An encoder's code disc, 30 mm across with an 8 mm bore and 0.3 mm thick, has 1000 lines at a radius of 12.7 mm and needs a carrier that holds it square and central at 1000 rpm. The carrier goes on a 4.99 mm shaft end, 8.1 mm long from its shoulder, with a flat 2.1 mm from the axis that runs from 2.1 mm behind the shoulder to the end. The disc's rear face belongs 1 mm behind the shoulder but is set to a feeler strip at assembly and locked there, a cover's floor lies 11.75 mm behind the shoulder, and the year's need is 20,000.

The lines are 2π × 12.7 / 1000 = 0.08 mm apart, so run-out matters most. The 5 mm bore, the 7.96 mm pilot for the disc and the face it is bonded to are turned in one chucking, in 6061-T6 aluminium.

A flange 18 mm across backs the disc. The pilot is 0.5 mm long, enough to pass through the disc, and ends 0.5 mm short of the shaft's shoulder. That slack lets the hub move either way while the gap is set.

An M3 set screw locks it, 3.6 mm behind the disc's face, which puts it 4.6 mm behind the shoulder and well within the flat. The 13 mm body gives its thread 4 mm of wall, and the hub ends 6.6 mm behind the disc's face, 0.5 mm before the shaft does.

CAD program (FreeCAD, mm):

```python
"""Disc hub. z = 0 is the face that the disc is bonded to; the set screw stands on +y. It is pushed on until the disc meets a feeler strip on the reader, and locked there."""

import FreeCAD as App
import Part
from FreeCAD import Vector

LEAD_IN = 0.3
STUB_D = 5
DISC_BORE = 8
HUB_D, HUB_L, HUB_FLANGE_D, HUB_FLANGE_T, HUB_PILOT_L, SET_SCREW_Z = 13, 6.6, 18, 1.2, 0.5, 3.6
HUB_PILOT_D, SET_SCREW = DISC_BORE - 0.04, (3, 4)


def revolved_section(points):
    """A half section through (radius, z), to be revolved about z."""
    corners = [Vector(radius, 0, z) for radius, z in points]
    return Part.Face(Part.makePolygon(corners + corners[:1]))


bore, pilot = STUB_D / 2, HUB_PILOT_D / 2
hub = revolved_section([
    (bore, -HUB_PILOT_L + LEAD_IN), (bore + LEAD_IN, -HUB_PILOT_L), (pilot, -HUB_PILOT_L), (pilot, 0),
    (HUB_FLANGE_D / 2, 0), (HUB_FLANGE_D / 2, HUB_FLANGE_T), (HUB_D / 2, HUB_FLANGE_T),
    (HUB_D / 2, HUB_L - LEAD_IN), (HUB_D / 2 - LEAD_IN, HUB_L), (bore + LEAD_IN, HUB_L), (bore, HUB_L - LEAD_IN),
]).revolve(Vector(0, 0, 0), Vector(0, 0, 1), 360)
hub = hub.cut(Part.makeCylinder(SET_SCREW[0] / 2, HUB_D, Vector(0, 0, SET_SCREW_Z), Vector(0, 1, 0)))

result = hub
Part.show(result)
```
